This plate closes the right end of a switch 92 wide and 147 high and ties it to its base; x counts from the last pole's face, y from the middle and z from the base. Six M4 tie rods with 9 mm washers end here at y = ±38.5, z = 6.9, 73.5 and 140.1, each pulling 0.5 N m / (0.2 x 4 mm) = 625 N, and two turning rotor dogs, 19 across, reach x = 5.9 at y = 0, z = 37 and 110. The base has a slot 3.3 x 20.3 centred at x = 1.5 and ends at x = 18; clamping feet reach in 4.4 from both sides with toes 7 wide at x = 4, z = 18 to 27, bearing on two strips 2 wide, and a cable pull can load one toe with 351 N x 110 / 90 = 430 N; 10,000 are made a year.

The rotor dogs set the thickness. Pockets 6 deep clear them by 0.1, and a skin of 2 closes them off, which makes 8. The plate is a tray, open toward the poles and injection moulded in PA6-GF30 V0. Ribs of 1.2 stiffen it and pass beside the dogs.

At each rod the tray is solid, with a pocket 10.5 square from outside for washer and nut. The floor left is 2 thick, and the washer shears it with 625 / (π x 9 x 2) = 11 MPa.

The feet's toes enter notches in both edges. The ledge under each toe is 2.5 thick, and at the cable's worst pull it bears 430 N / (2 x 2 x 4.4 mm2) = 24 MPa.

A tenon 3 x 20 stands 1.8 into the base's slot with 0.15 of play a side. It places the switch, so the feet only have to press down.

CAD program (CadQuery, mm):

```python
"""Right end plate. A ribbed tray whose open side lies on x = 0. It stands on the base at z = 18, so heights here are 18 more than the brief's."""

from math import radians, sqrt, tan
import cadquery as cq

DRAFT = 0.5
WALL, RIB = 2, 1.2
CORNER_R = 0.8
ROOT_R = 0.5
PLAY = 0.1
M4_HOLE = 4.3
BASE_H = 18
FOOT_SEAT = 18
FOOT_H = 27
TOE_Y = 41
HALF_D = 46
SHELL_H, CAP_TOP, SPACER_H = 30.5, 37, 12
LOWER_Z = BASE_H + CAP_TOP
MID_Z = LOWER_Z + SHELL_H + SPACER_H / 2
UPPER_Z = 2 * MID_Z - LOWER_Z
TOP_Z = UPPER_Z + CAP_TOP
ROD_Y = 38.5
ROD_Z = 30.1
END_T, END_SEAMS, SEAM_W, SEAM_DEEP = 8, (-25.5, 36), 1, 0.7
NUT_POCKET, NUT_POCKET_R, NUT_POCKET_DEEP, NUT_BOSS = 10.5, 1.5, 6, 13
END_RIB_Y, END_RIB_PITCH, END_SEAT = 20, 50.5, 3
TOE_LEDGE = 2.5
END_TENON = (3, 20, 1.8)
PLATE_ZS = (68, 130)
PLATE_T = 2


def both(half):
    return (-half, half)


def rounded(width, height, radius, at=(0, 0)):
    """The corners of a rectangle, as (y, z, radius), counterclockwise."""
    y, z = at
    return [
        (y - width / 2, z - height / 2, radius),
        (y + width / 2, z - height / 2, radius),
        (y + width / 2, z + height / 2, radius),
        (y - width / 2, z + height / 2, radius),
    ]


def outline(corners, x, inset=0):
    """A wire across x with square corners, each (y, z, radius), moved inwards by the inset."""
    arcs = []
    for i, (y, z, radius) in enumerate(corners):
        before, after = corners[i - 1], corners[(i + 1) % len(corners)]
        d1 = cq.Vector(y - before[0], z - before[1], 0).normalized()
        d2 = cq.Vector(after[0] - y, after[1] - z, 0).normalized()
        turn = d1.cross(d2).z  # 1 at an outward corner, -1 at an inward one
        corner = cq.Vector(y, z, 0) + (d2 - d1) * (inset * turn)
        r = radius - inset * turn if radius else 0
        middle = corner + (d2 - d1) * (r * (1 - 1 / sqrt(2)))
        arcs.append((r, corner - d1 * r, middle, corner + d2 * r))

    wire = cq.Workplane("YZ", origin=(x, 0, 0)).moveTo(arcs[-1][3].x, arcs[-1][3].y)
    for r, start, middle, end in arcs:
        wire = wire.lineTo(start.x, start.y)
        if r:
            wire = wire.threePointArc((middle.x, middle.y), (end.x, end.y))
    return wire.close().val()


def pocket(corners, span):
    """A drafted pocket, which narrows from the first x of its span to the second."""
    inset = abs(span[1] - span[0]) * tan(radians(DRAFT))
    wires = [outline(corners, span[0]), outline(corners, span[1], inset)]
    return cq.Workplane(obj=cq.Solid.makeLoft(wires, True))


RODS = [(y, z) for y in both(ROD_Y) for z in (LOWER_Z - ROD_Z, MID_Z, UPPER_Z + ROD_Z)]

notch = (BASE_H + FOOT_SEAT, BASE_H + FOOT_H + 3 * PLAY)

# heights of the four rows of cells between the ribs
ribs = [MID_Z - END_RIB_PITCH, MID_Z, MID_Z + END_RIB_PITCH]
rows = list(zip(
    [BASE_H + WALL] + [z + RIB / 2 for z in ribs],
    [z - RIB / 2 for z in ribs] + [TOP_Z - WALL],
))

# cells beside the nut bosses and the toe
inner, outer = END_RIB_Y + RIB / 2, HALF_D - WALL
boss = ROD_Y - NUT_BOSS / 2
boss_r = NUT_POCKET_R + RIB
toe = TOE_Y - RIB
toe_z = (notch[0] - TOE_LEDGE, notch[1] + RIB)
low_boss = LOWER_Z - ROD_Z + NUT_BOSS / 2
mid_boss = (MID_Z - NUT_BOSS / 2, MID_Z + NUT_BOSS / 2)
top_boss = UPPER_Z + ROD_Z - NUT_BOSS / 2
side_cells = [
    [
        (inner, rows[0][0], CORNER_R),
        (boss, rows[0][0], CORNER_R),
        (boss, low_boss, boss_r),
        (outer, low_boss, CORNER_R),
        (outer, toe_z[0], CORNER_R),
        (toe, toe_z[0], 0),
        (toe, rows[0][1], CORNER_R),
        (inner, rows[0][1], CORNER_R),
    ],
    [
        (inner, rows[1][0], CORNER_R),
        (toe, rows[1][0], CORNER_R),
        (toe, toe_z[1], 0),
        (outer, toe_z[1], CORNER_R),
        (outer, mid_boss[0], CORNER_R),
        (boss, mid_boss[0], boss_r),
        (boss, rows[1][1], CORNER_R),
        (inner, rows[1][1], CORNER_R),
    ],
    [
        (inner, rows[2][0], CORNER_R),
        (boss, rows[2][0], CORNER_R),
        (boss, mid_boss[1], boss_r),
        (outer, mid_boss[1], CORNER_R),
        (outer, rows[2][1], CORNER_R),
        (inner, rows[2][1], CORNER_R),
    ],
    [
        (inner, rows[3][0], CORNER_R),
        (outer, rows[3][0], CORNER_R),
        (outer, top_boss, CORNER_R),
        (boss, top_boss, boss_r),
        (boss, rows[3][1], CORNER_R),
        (inner, rows[3][1], CORNER_R),
    ],
]

plate = (
    cq.Workplane("YZ", origin=(0, 0, (BASE_H + TOP_Z) / 2))
    .rect(2 * HALF_D, TOP_Z - BASE_H)
    .extrude(END_T, taper=DRAFT)
)

for low, high in rows:
    cell = rounded(2 * END_RIB_Y - RIB, high - low, CORNER_R, (0, (low + high) / 2))
    plate = plate.cut(pocket(cell, (0, END_T - WALL)).faces(">X").edges().fillet(ROOT_R))
for cell in side_cells:
    tool = pocket(cell, (0, END_T - WALL)).faces(">X").edges().fillet(ROOT_R)
    plate = plate.cut(tool).cut(tool.mirror("XZ"))

tenon = (
    cq.Workplane("YZ", origin=(0, 0, BASE_H + (RIB - END_TENON[2]) / 2))
    .rect(END_TENON[1], END_TENON[2] + RIB)
    .extrude(END_TENON[0], taper=DRAFT)
)
plate = plate.union(tenon)

for y in both(HALF_D):
    toe_notch = rounded(2 * (HALF_D - TOE_Y + PLAY), notch[1] - notch[0] + PLAY, ROOT_R, (y, sum(notch) / 2))
    plate = plate.cut(pocket(toe_notch, (END_T, 0)))

for rod in RODS:
    nut = rounded(NUT_POCKET, NUT_POCKET, NUT_POCKET_R, rod)
    plate = plate.cut(pocket(nut, (END_T, END_T - NUT_POCKET_DEEP)).faces("<X").edges().fillet(ROOT_R))
plate = plate.cut(cq.Workplane("YZ").pushPoints(RODS).circle(M4_HOLE / 2).extrude(END_T))

for z in PLATE_ZS:
    # slots shared with the left end plate, this one's mirror image, where gear plates sit in them; here they stay empty
    seat = cq.Workplane("XY", origin=(0, 0, z)).box(
        END_SEAT, 2 * (END_RIB_Y + WALL), PLATE_T + PLAY, centered=(False, True, False)
    )
    plate = plate.cut(seat)

flare = END_T * tan(radians(DRAFT))
for y in END_SEAMS:
    seam = (
        cq.Workplane("ZY", origin=(END_T, y, TOP_Z))
        .rect(2 * (SEAM_DEEP + flare), SEAM_W + 2 * flare)
        .extrude(END_T, taper=DRAFT)
    )
    plate = plate.cut(seam)

result = plate
```
